Inside a sealed hydrophone tube with a 37.5 mm bore, one frame carries a lithium cell, 18.4 mm across and 68 mm long, and a stack of circuit boards. The datum is the rear cap's inner face. That cap has a 23 mm cavity and two M3 threads 15 mm from the axis, 60° either side of the top. The front cap begins at 107 mm, with a cavity 22 mm across and 15 mm deep; a coaxial plug in an M6 bush, with a 10 mm nut, must sit on the axis with its flange at 117 mm. The lowest board is 34 mm wide and reaches from 5 to 100 mm, on M2.5 fixings at 16 and 96 mm, 9 mm off centre. Leads from the rear cap and the cell are plugged in from above. 40 a year.

Cell, boards and leads fill nearly the whole bore, and the frame that is left has hollows on several sides. Printing it in PA12 powder needs no tooling and insulates the cell.

The body is 37 mm across, with its deck 1.5 mm above the axis, where the tube is wide enough for the 34 mm board. The cell lies below in a 19 mm trough, open at the top. The trough also breaks through the flat underside, because the cell needs that depth to stay under the board.

A 3 mm flange takes the two M3 screws, and a 22.7 mm pilot centres it in the rear cap. At the other end, a 21.7 mm nose runs in the front cap and holds the coaxial plug in a 3 mm wall, so the cap can turn round it. The body ends 1 mm short of that cap. Wells open from above let the leads be laid in, and four 3.5 mm holes take inserts for the boards.

CAD program (OpenSCAD, mm):

```openscad
// Chassis. A cradle for the cell, with a deck for the boards, a flange that is screwed to the rear cap, and a nose that runs in the front cap's bore.
//
// x runs forward along the tube's axis from the rear cap's outer end; the brief's datum, that cap's inner face, lies at x = 41.

$fn = 96;
eps = 0.01;

CLEAR_3 = 3.4;  // clearance hole
LEAD = 0.5;  // usual lead-in chamfer
CASE_D = 48;
REAR_CAP_L = 18;
CASE_L = 153;
CASE_END = REAR_CAP_L + CASE_L;
CASE_BORE = 37.5;
PLUG_L = 23;
REAR_CAVITY = 23;
FRONT_CAVITY = 22;
CHASSIS_D = CASE_BORE - 0.5;
FLANGE_T = 3;
DECK_Z = 1.5;
CHASSIS_FLOOR = -15.5;
CHASSIS_AFT = REAR_CAP_L + PLUG_L;
CHASSIS_END = CASE_END - PLUG_L - 1;
PILOT_L = 3;
PILOT_PLAY = 0.3;
CHASSIS_SCREW_R = 15;
CHASSIS_SCREW_ROLLS = [60, -60];
// the open way for the leads at the chassis' aft end
WELL_W = 19;
WELL_END = 52;
WELL_FLOOR = -9;
CHANNEL_W = 10.4;  // for the cell's lead, and for the coaxial plug's nut
COAX_X = 158;
COAX_THREAD = 6;
CELL_D = 18.4;
CELL_L = 68;
CELL_X = 63.5;
CELL_Z = -8.7;
CELL_PLAY = 0.6;
POST_XS = [57, 137];
POST_Y = 9;
INSERT_D = 3.5;
INSERT_L = 5;

flange = CHASSIS_AFT + FLANGE_T;
trough = CELL_D + CELL_PLAY;
r = CHASSIS_D / 2;
start = CHASSIS_AFT - PILOT_L;
pilot = (REAR_CAVITY - PILOT_PLAY) / 2;
nose = (FRONT_CAVITY - PILOT_PLAY) / 2;
nose_aft = CHASSIS_END - FLANGE_T;

// A piece that is revolved about x, from its half section's points (x, radius).
module revolve_x(points) {
    rotate([0, 90, 0])
        rotate_extrude()
            polygon([for (p = points) [p[1], p[0]]]);
}

// A section (y, z) that is extruded forward from aft to fore.
module extrude_x(aft, fore) {
    translate([aft, 0, 0])
        rotate([90, 0, 90])
            linear_extrude(fore - aft)
                children();
}

module body() {
    difference() {
        revolve_x([
            [start, 0], [start, pilot - LEAD], [start + LEAD, pilot],
            [CHASSIS_AFT, pilot], [CHASSIS_AFT, r],
            [CHASSIS_END - 1, r], [CHASSIS_END, r - 1], [CHASSIS_END, 0]
        ]);
        translate([flange, -CASE_D / 2, DECK_Z])
            cube([CASE_L, CASE_D, CASE_D]);
        translate([flange, -CASE_D / 2, CHASSIS_FLOOR - CASE_D])
            cube([CASE_L, CASE_D, CASE_D]);
    }
}

module cell_trough() {
    extrude_x(CELL_X - CELL_PLAY, CELL_X + CELL_L + CELL_PLAY)
        translate([0, CELL_Z + trough / 2])
            hull()
                for (side = [1, -1])
                    translate([0, side * CELL_D / 2])
                        circle(d = trough);
}

module channel(aft, fore, width) {
    round_r = 0.45 * width;
    extrude_x(aft, fore)
        translate([-width / 2, WELL_FLOOR])
            offset(r = round_r)
                offset(delta = -round_r)
                    square([width, CASE_D]);
}

difference() {
    union() {
        body();
        revolve_x([
            [nose_aft, 0], [nose_aft, nose],
            [COAX_X - 1, nose], [COAX_X, nose - 1], [COAX_X, 0]
        ]);
    }

    cell_trough();

    // open from above, so the leads are laid in
    channel(start - eps, WELL_END, WELL_W);
    channel(WELL_END - eps, CELL_X, CHANNEL_W);
    channel(nose_aft, COAX_X - FLANGE_T, CHANNEL_W);
    // the nose's aft face is open above the deck only
    translate([nose_aft - eps, -CHANNEL_W / 2, DECK_Z])
        cube([1, CHANNEL_W, CASE_D / 2]);

    // flange screws
    for (roll = CHASSIS_SCREW_ROLLS)
        rotate([roll, 0, 0])
            translate([CHASSIS_AFT - eps, 0, CHASSIS_SCREW_R])
                rotate([0, 90, 0])
                    cylinder(d = CLEAR_3, h = FLANGE_T + 2 * eps);

    // coaxial plug
    translate([COAX_X - FLANGE_T - eps, 0, 0])
        rotate([0, 90, 0])
            cylinder(r = COAX_THREAD / 2 + 0.15, h = FLANGE_T + 2 * eps);

    // inserts for the posts
    for (x = POST_XS, side = [1, -1])
        translate([x, side * POST_Y, DECK_Z - INSERT_L - 1])
            cylinder(d = INSERT_D, h = INSERT_L + 1 + eps);
}
```
